Two rotary drives cross at the left shoulder of a fighting robot. This piece links their outputs, and is the only link between body and arm. Origin: where the axes cross. The arm's drive turns about y, the body's about z.
- Output faces: the arm drive's at y = −22, looking to −y; the body drive's at z = 47, looking to −z. Each is 25 mm across, with four M3 threads on a 12 mm circle, a 5 mm pilot 1 mm high and a 3 mm dowel 2.6 mm high. The dowels stand at z = 9 and at y = −9.
- The arm's holder turns 1 mm behind the plane y = −22, with a radius of 22 mm. With the arm straight, the holder runs on to z = −32, 44 mm wide; from there the arm's next drive follows, 42 mm across and 56 mm long, centred on the z axis. Its 4 mm stop pin, 20.5 mm off axis, projects 3 mm past that plane. It must stop the arm at 15.5° and 135.5° from straight, moving toward −x.
- The body drive's travel ends on an M4 screw head at x 9.9, y −15.3.
- A cover needs an M3 thread at z = −16 in the front.
- Load: 80 N along y, 266 mm beyond the arm's axis.
- 150 a year.

The brief asks for two square faces with pilots, dowels and a stop track in exact relation. I mill them from one block of 6061, since a folded sheet would still need all of that machining.

A 5 mm front plate, 22 mm in radius round the arm's axis, runs into a neck about 33 mm wide and a 5 mm flange. The load bends both across their thickness. The weakest section is the flange's, where the M4 hole and a bevel leave a modulus of 112 mm³: 80 × 310 / 112 = 221 MPa, under the yield of about 276.

The stop pin runs in a track 3.3 mm deep, which leaves 1.7 mm of plate in front of it. The track needs no extra piece, and its ends set both limits.

Counterbores 3 mm deep sink the screw heads in the front. Four M3 threads on a 32 mm circle include the cover's. The flange's narrow edge is bevelled 3 mm to let the folded arm reach its stop.

CAD program (build123d, mm):

```python
"""Shoulder bracket left."""

import math
from build123d import *

X, Y, Z = Vector(1, 0, 0), Vector(0, 1, 0), Vector(0, 0, 1)
CUT = Mode.SUBTRACT
UPRIGHT = (Align.CENTER, Align.CENTER, Align.MIN)
RIGHT = -1
SLIP = 0.04
PITCH = {2: 0.4, 2.5: 0.45, 3: 0.5, 4: 0.7, 5: 0.8}  # ISO 261 coarse
CLEAR = {2: 2.4, 2.5: 2.9, 3: 3.4, 4: 4.5, 5: 5.5}  # ISO 273 medium
SUNK_HEAD = {2: 4.48, 2.5: 5.6, 3: 6.72}
DOWEL, DOWEL_IN = (3, 6), 3.4  # diameter and length, and how deep it sits in the drive
STOP_D = 4  # diameter of the arm's stop pin
SHOULDER_RISE = 12
ROLL_STOPS = (-33.5, 86.5)
CASE_PCD = 36.5
OUTPUT_PCD = 12
DOWEL_R = 9
OUTPUT_Z = 5
PILOT_D = 5
PILOT_H = 1
CASE_Y = -17
FLANGE_T = 5
BRACKET_RISE, BRACKET_T, BRACKET_R, NECK, FLANGE_REAR = 47, 5, 22, (-20, 12.5), 14
SPARE_PCD, NECK_HOLES, COUNTERBORE = 32, ((-15, 30), (6.5, 30)), (6, 3)
INSIDE_R = 3.5
LUG_ANGLE = 33  # places the M4 screw, from the front toward the wide side
TRACK_R = (20.2, 23)
TRACK_DEPTH = 3.3
FLANGE_BEVEL = 3  # lets the folded limb reach its stop
BRACKET_Y = CASE_Y - OUTPUT_Z


def polar(r, angle, z=0.0):
    return Vector(r * math.cos(math.radians(angle)), r * math.sin(math.radians(angle)), z)


def ring_of(pcd, z=0.0, start=45, count=4):
    return [polar(pcd / 2, start + k * 360 / count, z) for k in range(count)]


def turned(profile, mode=Mode.ADD, at=Plane.XY):
    """Revolves a profile of (diameter, z) about the plane's z axis."""
    with BuildSketch(Plane(at.origin, x_dir=at.x_dir, z_dir=-at.y_dir)) as section:
        with BuildLine():
            Polyline([(d / 2, z) for d, z in profile], close=True)
        make_face()
    revolve(section.sketch, Axis(at.origin, at.z_dir), mode=mode)


def peg(at, along, d, length, mode=Mode.ADD):
    with Locations(Plane(Vector(at), z_dir=along)):
        Cylinder(d / 2, length, align=UPRIGHT, mode=mode)


def block(low, high, mode=Mode.ADD):
    with Locations((Vector(low) + Vector(high)) / 2):
        Box(*(abs(b - a) for a, b in zip(low, high)), mode=mode)


def outline(corners, radius=0, grow=0):
    with BuildSketch() as shape:
        turn = sum(a[0] * b[1] - a[1] * b[0] for a, b in zip(corners, [*corners[1:], corners[0]]))
        Polygon(*(corners if turn > 0 else corners[::-1]), align=None)
        if grow:
            offset(amount=grow, kind=Kind.INTERSECTION)
        if radius:
            fillet(shape.vertices(), radius)
    return shape.sketch


def track_line(radii, start, end):
    """The ring sector that the middle of a stop pin can reach, between two radii and two angles."""
    with BuildSketch() as sector:
        with BuildLine():
            inner, outer = (ThreePointArc(*(polar(r, angle) for angle in (start, (start + end) / 2, end))) for r in radii)
            for at in (0, 1):
                Line(inner @ at, outer @ at)
        make_face()
    return sector.sketch


def track(radii, start, end):
    with BuildSketch() as room:
        add(track_line(radii, start, end))
        offset(amount=STOP_D / 2)
    return room.sketch


def prism(shape, axis, start, end, mode=Mode.ADD):
    """Extrudes a sketch along X (drawn in y, z), Y (drawn in x, z) or Z (drawn in x, y)."""
    plane, way = {"X": (Plane.YZ, X), "Y": (Plane.XZ, Y), "Z": (Plane.XY, Z)}[axis]
    extrude(Pos(way * start) * (plane * shape), end - start, dir=way, mode=mode)


def clearance(at, along, m, depth, sunk=None):
    """A clearance hole; sunk: how far under the face a countersunk head lies."""
    return {"at": Vector(at), "along": Vector(along), "d": CLEAR[m], "depth": depth, **({} if sunk is None else {"countersink": SUNK_HEAD[m] + 2 * sunk})}


def plain(at, along, d, depth):
    return {"at": Vector(at), "along": Vector(along), "d": d, "depth": depth}


def reamed(at, along, d, depth, under=0):
    return {**plain(at, along, d - 0.2, depth), "ream": d - under}


def tapped(at, along, m, depth):
    return {**plain(at, along, round(m - PITCH[m], 2), depth + 3 * PITCH[m]), "tap": m, "tap_depth": depth}


def drilled(holes):
    for hole in holes:
        d, depth, top = hole.get("ream", hole["d"]), hole["depth"], hole.get("countersink")
        mouth = [(hole["tap"], 0), (hole["tap"], hole["tap_depth"]), (d, hole["tap_depth"])] if "tap" in hole else [(top, 0), (d, (top - d) / 2)] if top else [(d, 0)]
        turned([(0, 0), *mouth, (d, depth), (0, depth + 0.3 * d)], CUT, Plane(hole["at"], z_dir=hole["along"]))


def crosswise(pcd, y, start=45):
    return [Vector(at.X, y, at.Y) for at in ring_of(pcd, 0, start)]


def bracket_outline(hand):
    with BuildSketch() as plate:
        Circle(BRACKET_R)
        add(outline([(hand * x, z) for x, z in ((-BRACKET_R, 0), (NECK[1], 0), (NECK[1], BRACKET_RISE), (NECK[0], BRACKET_RISE))]))
        fillet(plate.vertices().sort_by_distance((hand * NECK[1], BRACKET_R, 0))[0], INSIDE_R + 2)
    return plate.sketch


def bracket_holes(hand):
    front = BRACKET_Y - BRACKET_T
    return [*(tapped(at, Y, 3, BRACKET_T + 1) for at in [*crosswise(SPARE_PCD, front, 0), *((hand * x, front, z) for x, z in NECK_HOLES)]),
            *(clearance(at, Y, 3, BRACKET_T + 0.5) for at in crosswise(OUTPUT_PCD, front))]


DOWEL_OUT = DOWEL[1] - DOWEL_IN
BRACKET_DOWEL = Vector(0, BRACKET_Y, DOWEL_R)


def lug_spot(hand):
    return polar(CASE_PCD / 2, -90 - hand * LUG_ANGLE, BRACKET_RISE)


def bracket_flange_holes(hand):
    return [*(clearance(at, -Z, 3, FLANGE_T + 0.5) for at in ring_of(OUTPUT_PCD, BRACKET_RISE)), reamed(Z * BRACKET_RISE, -Z, PILOT_D, FLANGE_T + 1),
            reamed((0, -DOWEL_R, BRACKET_RISE), -Z, DOWEL[0], FLANGE_T + 1, -SLIP), tapped(lug_spot(hand), -Z, 4, FLANGE_T + 1.5)]


SHOULDER_BENDS = tuple(90 + SHOULDER_RISE - stop for stop in ROLL_STOPS)  # counted from the straight arm


def bracket_track(hand, bends):
    """In x and z: the holder's pin lies opposite the neck while the joint is straight, and moves toward the narrow side."""
    return TRACK_R, *(hand * bend - 90 for bend in bends)


def flange_bevel(hand):
    return [(hand * (NECK[1] - FLANGE_BEVEL), BRACKET_RISE - FLANGE_T), (hand * NECK[1], BRACKET_RISE - FLANGE_T + FLANGE_BEVEL)]


hand = RIGHT
bends = SHOULDER_BENDS

front = BRACKET_Y - BRACKET_T
with BuildPart() as bracket:
    prism(bracket_outline(hand), "Y", front, FLANGE_REAR)
    block((-2 * BRACKET_R, BRACKET_Y, -2 * BRACKET_R), (2 * BRACKET_R, FLANGE_REAR, BRACKET_RISE - FLANGE_T), CUT)
    for at in crosswise(OUTPUT_PCD, front):
        peg(at, Y, *COUNTERBORE, CUT)
    peg(Y * BRACKET_Y, -Y, PILOT_D, PILOT_H + 0.2, CUT)
    peg(BRACKET_DOWEL, -Y, DOWEL[0] + SLIP, DOWEL_OUT + 0.4, CUT)
    prism(track(*bracket_track(hand, bends)), "Y", BRACKET_Y - TRACK_DEPTH, BRACKET_Y, CUT)
    prism(outline([*flange_bevel(hand), (hand * NECK[1], BRACKET_RISE - FLANGE_T)]), "Y", BRACKET_Y, FLANGE_REAR, CUT)
    drilled(bracket_holes(hand) + bracket_flange_holes(hand))

result = bracket.part
```
